Butane for a small pilot flame has to cross the hot lid of a test furnace, from a soft hose to a jet. You are designing the pipe between them.

From the lid's centre outward: the jet's tip stands at 8 mm, and its body is 4 mm long with a spigot behind it, 1.9 mm across and 3 mm long, to be brazed in. A clamp block from 13.5 to 29.5 mm has a 5.1 mm hole, 8 mm above the lid, with an M3 set screw from above. The lid ends at 82.5 mm and the collar below it at 100 mm; the hose must begin outside both. Its bore is 4 mm, and it is pushed on by hand.

Gas flow is 8 g an hour at most. Yearly need: 180.

A soft hose shouldn't lie over the hot lid, so the length comes first. The tube starts at 12 mm, behind the jet, and is 110 mm long. The hose covers its last 12 mm and so begins 110 mm from the centre, 10 mm outside the collar.

I use 304 stainless tube, 5 mm outside with a 1.5 mm wall. The outside fits the block's hole. The 2 mm bore takes the jet's spigot with 0.05 mm a side for the braze. The thick wall lets the hose end be turned from the tube itself, with no separate fitting.

That end has a neck 4 mm across and 6 mm long, then a barb that steps up to 5 mm and tapers back to 4 mm over 6 mm. The hose slides on easily and is stretched over the step. Even at the neck, 1 mm of wall is left.

The model, in OpenSCAD:

```openscad
// Pilot tube. z = 0 is its jet end, 12 mm from the lid's centre, and z runs outward to the hose.

$fn = 96;

PILOT_D = 5;
PILOT_WALL = 1.5;
PILOT_L = 110;
GAS_NECK = 4;  // barb and neck for hose of 4 mm bore
GAS_BARB_L = 6;

bore = PILOT_D / 2 - PILOT_WALL;
r = PILOT_D / 2;
neck = GAS_NECK / 2;
barb = PILOT_L - GAS_BARB_L;

rotate_extrude()
    polygon([
        [bore, 0],
        [r, 0],
        [r, barb - GAS_BARB_L],
        [neck, barb - GAS_BARB_L],
        [neck, barb],
        [r, barb],
        [neck, PILOT_L],
        [bore, PILOT_L]
    ]);
```
